Upright plate joining a stacker's two forks to its lifting carriage; 360 a year.

Datum: floor and centre plane, forks lowered; (x, height), x to the right.

- Behind: forks centred at x = ±195, channels 180 wide with 8 mm webs, from 20 to 90 high. Gussets 12 wide stand outside each web, up to 251.
- In front: carriage side plates, 20 thick, at x = ±193, from 85 up; a chain lug 80 wide at the centre, 200 to 220 high.
- Below: support legs 120 wide, 78 high, at x = ±195. The plate lands on them. Against each leg's outer side stands a gusset 10 wide, from 28 to 68 high; along its inner side a 4 mm sensor lead passes the plate at x = ±127, 60 high.
- A sensor of 18 mm passes through at (-50, 120).
- Front fittings: M4 at (-69, 219), (-69, 271), (108, 242), (108, 269), (-140, 160); M5 at (-158, 182), (-158, 232).

Each fork brings 4.9 kN and 3.1 kN m. The chain lifts with 10.7 kN.

The forks' gussets stand about 96 mm to either side of the carriage's side plates, so this plate bends between them. I take the 3.1 kN m as a couple over about 170 mm of height: 18 kN, half to each side. On an 80 mm strip, 9 kN x 96 mm gives roughly 104 MPa at 25 mm thickness. At 15 mm it would be about 290. So it is 25 mm S355, laser cut, tapped and welded.

It is 630 mm wide, which leaves 18 mm outside the outer gussets for welds, and runs from 20 to 283 mm high.

Two notches straddle the legs. They are 148 mm wide: 14 mm clear of the leg on each side, with an 8 mm land inside each fork web for its weld. The inner gap lets the sensor lead through; in the outer one the leg's gusset leaves 4 mm. Their tops are at 78 mm, so the plate rests on the legs and stops the descent.

The sensor gets a 20 mm hole. The small fittings get blind threads 10 mm deep, which leave the pallet side smooth.

CAD program (FreeCAD, mm):

```python
"""Fork plate. Its notches leave a land for the welds inside the forks' webs, and rest on the legs when the forks are down."""

import FreeCAD as App
import Part
from FreeCAD import Vector

PITCH = {3: 0.5, 4: 0.7, 5: 0.8, 6: 1, 8: 1.25, 10: 1.5, 12: 1.75, 16: 2, 20: 2.5}  # ISO metric coarse
SIDES = (-1, 1)
LEG_X = 195
LEG_H = 60
LEG_Z = 18
LEG_TOP = LEG_Z + LEG_H
TRACK_X = -126
SLIDE_SCREWS = [(-32, -30), (-32, -80)]
SPRING_X = -14
SPRING_TOP = -30
SPRING_L = 72
FORK_TOP = 90
FORK_W = 180
FORK_H = 70
FORK_T = 8
PLATE_T = 25
PLATE_HALF = 315
PLATE_TOP = 283
PLATE_CHAMFER = 30
PLATE_NOTCH_R = 12
JUNCTION_AT = (-69, 245)
TRACK_END_Z = 262
WIRE_X = 108
WIRE_Z = 207
WIRE_SCREWS = (35, 62)
PALLET_EYE = (-50, 120)

INTO = Vector(0, 1, 0)


def tapped(x, z, size, depth):
    """A blind thread, with the core drilled three pitches further."""
    at = Vector(x, 0, z)
    thread = Part.makeCylinder(size / 2, depth, at, INTO)
    core = Part.makeCylinder((size - PITCH[size]) / 2, depth + 3 * PITCH[size], at, INTO)
    return thread.fuse(core)


def notch(x):
    width = FORK_W - 4 * FORK_T
    box = Part.makeBox(width, PLATE_T, 2 * LEG_TOP, Vector(x - width / 2, 0, -LEG_TOP))
    corners = [e for e in box.Edges if e.BoundBox.YLength > PLATE_T / 2]
    return box.makeFillet(PLATE_NOTCH_R, corners)


JUNCTION_SCREWS = (-26, 26)

bottom = FORK_TOP - FORK_H
outline = Part.makePolygon([
    Vector(-PLATE_HALF, 0, bottom),
    Vector(PLATE_HALF, 0, bottom),
    Vector(PLATE_HALF, 0, PLATE_TOP - PLATE_CHAMFER),
    Vector(PLATE_HALF - PLATE_CHAMFER, 0, PLATE_TOP),
    Vector(-PLATE_HALF + PLATE_CHAMFER, 0, PLATE_TOP),
    Vector(-PLATE_HALF, 0, PLATE_TOP - PLATE_CHAMFER),
    Vector(-PLATE_HALF, 0, bottom),
])
plate = Part.Face(outline).extrude(Vector(0, PLATE_T, 0))

cuts = [notch(side * LEG_X) for side in SIDES]
cuts.append(Part.makeCylinder(20 / 2, PLATE_T, Vector(PALLET_EYE[0], 0, PALLET_EYE[1]), INTO))
cuts += [tapped(JUNCTION_AT[0], JUNCTION_AT[1] + z, 4, 10) for z in JUNCTION_SCREWS]
cuts += [tapped(WIRE_X, WIRE_Z + z, 4, 10) for z in WIRE_SCREWS]
cuts.append(tapped(TRACK_X + SPRING_X, TRACK_END_Z + SPRING_TOP - SPRING_L, 4, 10))
cuts += [tapped(TRACK_X + x, TRACK_END_Z + z, 5, 10) for x, z in SLIDE_SCREWS]

for tool in cuts:
    plate = plate.cut(tool)

result = plate.removeSplitter()
Part.show(result)
```
